Neighbouring cells in a battery module are joined in series by a conductor across two flat aluminium posts, each 16 mm in diameter and 49.8 mm from the next, which carries 100 A and must stay sound for ten years of daily cycles indoors. As the cells swell, the posts may shift by about 0.1 mm against each other, and the joint mustn't be overloaded by it. With the midpoint between the posts as datum, plastic ribs leave room 19.3 mm to one side, 30 mm to the other and 49.1 mm to either end; a voltage lead's tab, and on some a temperature sensor of 8 × 3 mm, must find flat metal 11 to 12 mm sideways from a post's centre, the sensor also 9 mm towards the midpoint; with fourteen in each module, 42,000 are needed a year.

Twenty-eight bolted joints a module could loosen over ten years, so this conductor is laser-welded to the posts. Aluminium 1350 suits that, as the posts are aluminium too, and it conducts well. A section of 2 × 32 mm carries 100 / 64 = 1.6 A/mm².

A flat strip stretched by 0.1 mm over 49.8 mm would reach 69,000 × 0.1 / 49.8 = 139 MPa. Soft aluminium yields before that and the welds would take the pull. A hump in the middle, 4 mm high with a 10 mm crest, bends instead.

The strip runs 15 mm past each post's centre and is 79.8 mm long. Its 32 mm width leaves flat metal beside the weld for the voltage tab and the sensor.

At 42,000 a year a progressive die pays. The 4 mm hole over each post serves as its pilot hole, and the corners are rounded to 3 mm.

CAD program (CadQuery, mm):

```python
"""Busbar. The hump lets the cells move without loading their posts."""

import math

import cadquery as cq

CELL_T = 47.8
FOAM_FITTED = 2
PITCH = CELL_T + FOAM_FITTED
BUS_T, BUS_W, BUS_PAD, BUS_R, HUMP, CREST, WELD_HOLE = 2, 32, 15, 3, 4, 10, 4
SIDES = (-1, 1)

span = PITCH

low, high, end = BUS_T / 2, BUS_T / 2 + HUMP, span / 2 + BUS_PAD
crest, foot = CREST / 2, CREST / 2 + HUMP
mitre = BUS_T / 2 * math.tan(math.radians(45 / 2))
half = [
    (crest + mitre, high + BUS_T / 2),
    (foot + mitre, BUS_T),
    (end, BUS_T),
    (end, 0),
    (foot - mitre, 0),
    (crest - mitre, high - BUS_T / 2),
]

# The bends have an inside radius of BUS_T
inside_bends = cq.selectors.BoxSelector((-BUS_W, -span / 2, low), (BUS_W, span / 2, high))
all_bends = cq.selectors.BoxSelector((-BUS_W, -span / 2, -BUS_T), (BUS_W, span / 2, high + BUS_T))

busbar = (
    cq.Workplane("YZ")
    .polyline(half + [(-y, z) for y, z in reversed(half)])
    .close()
    .extrude(BUS_W / 2, both=True)
)
busbar = busbar.edges("|X").edges(inside_bends).fillet(BUS_T)
busbar = busbar.edges("|X").edges(all_bends).edges("<Z or >Z").fillet(2 * BUS_T)
busbar = busbar.edges("|Z").fillet(BUS_R)
busbar = (
    busbar.copyWorkplane(cq.Workplane("XY", origin=(0, 0, BUS_T)))
    .pushPoints([(0, s * span / 2) for s in SIDES])
    .hole(WELD_HOLE, BUS_T)
)

result = busbar
```
